A water tank needs short connections on its rear wall for drain, sludge and overflow: three on each machine, 60 a year.

Each starts on the outer face of a 5 mm stainless wall, round a 54.3 mm hole, and points straight back. Two carry a DN50 ball valve with weld ends of 60.3 x 3, which weighs 3.4 kg and is 150 long. The third, the overflow, stays open for a hose. Its axis lies 52 mm below a flange that juts 70 mm back from the wall's outer face.

The contents are water and garnet sludge under less than a metre of head. Use one part for all three.

The valves' weld ends settle the section: 60.3 x 3 tube, with a bore equal to the hole in the wall, so sludge meets no ledge. It is 304, like the wall it is welded to.

Only the length is open. At 100 mm the overflow's end stands 30 mm beyond the flange, where a hose can be started. The same length serves the valves. A valve's weight acts about 175 mm from the wall and gives 5.8 Nm, less than 1 MPa in this tube.

Both ends are sawn square and the piece has no other features. It butts on the wall and is welded round outside.

CAD program (CadQuery, mm):

```python
"""Pipe stub."""

import cadquery as cq

PIPE, PIPE_WALL, PIPE_L = 60.3, 3, 100  # DN50

d = PIPE
wall = PIPE_WALL
length = PIPE_L

pipe = cq.Workplane("XY").circle(d / 2).circle(d / 2 - wall).extrude(length)

result = pipe
```
